A simulator's cockpit is carried by a hollow wing on each side. In each wing a spar in front and a sheet web behind meet at the tip. A level rib must tie them together half-way out, so that the wing does not skew. The same part should serve both wings.

Take x outward from the cockpit's middle and y forward.
- The spar's rear face lies along x at y = 400 mm. M5 screws come through it at x = 312, 386 and 460 mm.
- The web's front face stands at 54° to x and passes through (292, −180) and (478, 76). M5 screws come through it square to its face, at x = 312, 349, 386, 423 and 460 mm.
- The tub's side is at x = 275 mm; the solid wing tip begins at 485 mm.
- Fore-and-aft force on the wing: 1.3 kN. Twenty a year.

A plate that fills the space between spar and web holds their angle by its own stiffness in its plane. So the rib is a four-sided plate from x = 292 to 478 mm, 580 mm long on the inner side and 324 mm on the outer. It stays 17 mm from the tub and 7 mm from the tip, since it needs to touch neither.

A window halves the weight and leaves a rim 35 mm wide. Its corners are rounded to 15 mm, because a frame that resists skewing is stressed most there. The full plate would be over ten times as stiff against skewing, but the rim is enough: even with the whole 1.3 kN along the spar it gives only about 0.6 mm, and its short outer side is bent to about 70 MPa, under a third of the alloy's yield.

I laser-cut it from 10 mm 6061-T6. That is thick enough for M5 threads in the edges, 13 mm deep, which saves angle brackets. The eight threads lie at mid-thickness, so the rib can be turned over for the other wing. Even if the three at the spar take the whole 1.3 kN, each carries only about 430 N as its share. Should that force come as skew, its moment at the spar, about 230 N m, also pulls on an end screw with up to 1.6 kN, which an M5 bears easily.

The part in CadQuery (millimetres):

```python
"""Wing rib."""

import math
import cadquery as cq

PITCH = {3: 0.5, 4: 0.7, 5: 0.8, 6: 1, 8: 1.25, 10: 1.5, 12: 1.75, 20: 2.5}  # ISO coarse threads
CORE = {3: 2.5, 4: 3.3, 5: 4.2, 6: 5, 8: 6.8, 10: 8.5, 12: 10.2, 20: 17.5}  # tap drills
TUB_W = 275
WING_T = 5
WING_R = 7
WING_Y = -200
WING_HEADING = 54
SPAR_Y = 400
RIB_T = 10
RIB_X = (292, 478)
RIB_SCREWS = (312, 349, 386, 423, 460)


def cos(angle):
    return math.cos(math.radians(angle))


def sin(angle):
    return math.sin(math.radians(angle))


def drill(plane, points, diameter, depth):
    return cq.Workplane(plane).pushPoints(points).circle(diameter / 2).extrude(-depth)


def tap(body, plane, points, size, depth):
    """Blind tapped holes: the thread, and the core three pitches deeper."""
    body = body.cut(drill(plane, points, size, depth))
    return body.cut(drill(plane, points, CORE[size], depth + 3 * PITCH[size]))


def along_web(x):
    """How far along the rear web it has come x from the middle of the tub."""
    return (x - WEB.origin.x) / cos(WING_HEADING)


def web_y(x):
    """Where the web's inner face passes x on the right wing."""
    return WING_Y + along_web(x) * sin(WING_HEADING)


WEB = cq.Plane(
    origin=(TUB_W + (WING_T + WING_R) * (1 - sin(WING_HEADING)), WING_Y, 0),
    xDir=(cos(WING_HEADING), sin(WING_HEADING), 0),
    normal=(sin(WING_HEADING), -cos(WING_HEADING), 0),
)
SPAR = cq.Plane(origin=(0, SPAR_Y, 0), xDir=(1, 0, 0), normal=(0, 1, 0))

corners = [(x, web_y(x)) for x in RIB_X] + [(x, SPAR_Y) for x in RIB_X[::-1]]
base = cq.Workplane("XY", origin=(0, 0, -RIB_T / 2))
window = base.polyline(corners).close().offset2D(-35).extrude(RIB_T).edges("|Z").fillet(50 - 35)
rib = base.polyline(corners).close().extrude(RIB_T).edges("|Z").fillet(3).cut(window)
rib = tap(rib, WEB, [(along_web(x), 0) for x in RIB_SCREWS], 5, 13)
rib = tap(rib, SPAR, [(x, 0) for x in RIB_SCREWS[::2]], 5, 13)

result = rib
```
